Needed: the backing that joins a flush plastic door to the plastic shell round it, one above the door and one below.

Datum is the middle of the 1 mm gap between the two edges. Both walls are 3 mm ABS with their backs in one plane. Each has two 3.4 mm holes, 40 mm left and right of centre and 7 mm from the datum. The walls are flat for 53 mm to either side, then curve away.

The door is taken off for service, so its screws are undone many times, always from outside. If the robot keeps driving against its charging dock, up to 120 N presses the door inward on one joint. The air carries disinfectant. 400 a year.

ABS 3 mm thick won't hold a thread through repeated opening, so the threads go into steel behind it. A flat strip spans the gap and is screwed to the shell with two screws; the door's two go into the other row.

It is laser cut from 3 mm mild steel. The thickness gives an M3 thread six turns. Strength isn't in question. If the door bears on the strip's free edge, 120 N acts 21 mm from the shell's row, where the holes leave 94 mm of width: 120 × 21/141 = 18 MPa. The strip also bends lengthwise between the shell's two screws, 80 mm apart. With all the load midway, its 28 × 3 mm section sees 120 × 80/4/42 = 57 MPa, and mild steel yields at about 235 MPa.

At 100 mm long it stays on the flat part of the walls, and at 28 mm wide it backs each edge by 13.5 mm. Four M3 holes on an 80 × 14 mm grid are drilled and tapped in a jig. The corners are rounded at 3 mm, and zinc plating guards against the damp.

The model, in build123d:

```python
"""Door strip."""

from build123d import *

DOOR_STRIP, DOOR_SCREW_PITCH = (100, 28), (80, 14)
PLATE_T = 3


def grid(size, x=0, y=0):
    return [(x + i * size[0] / 2, y + j * size[1] / 2) for i in (1, -1) for j in (-1, 1)]


def pierce(places, d, length=20):
    with Locations(*places):
        Cylinder(d / 2, length, mode=Mode.SUBTRACT)


with BuildPart() as strip:
    with BuildSketch():
        RectangleRounded(*DOOR_STRIP, 3)
    extrude(amount=PLATE_T)
    pierce(grid(DOOR_SCREW_PITCH), 3)

result = strip.part
```
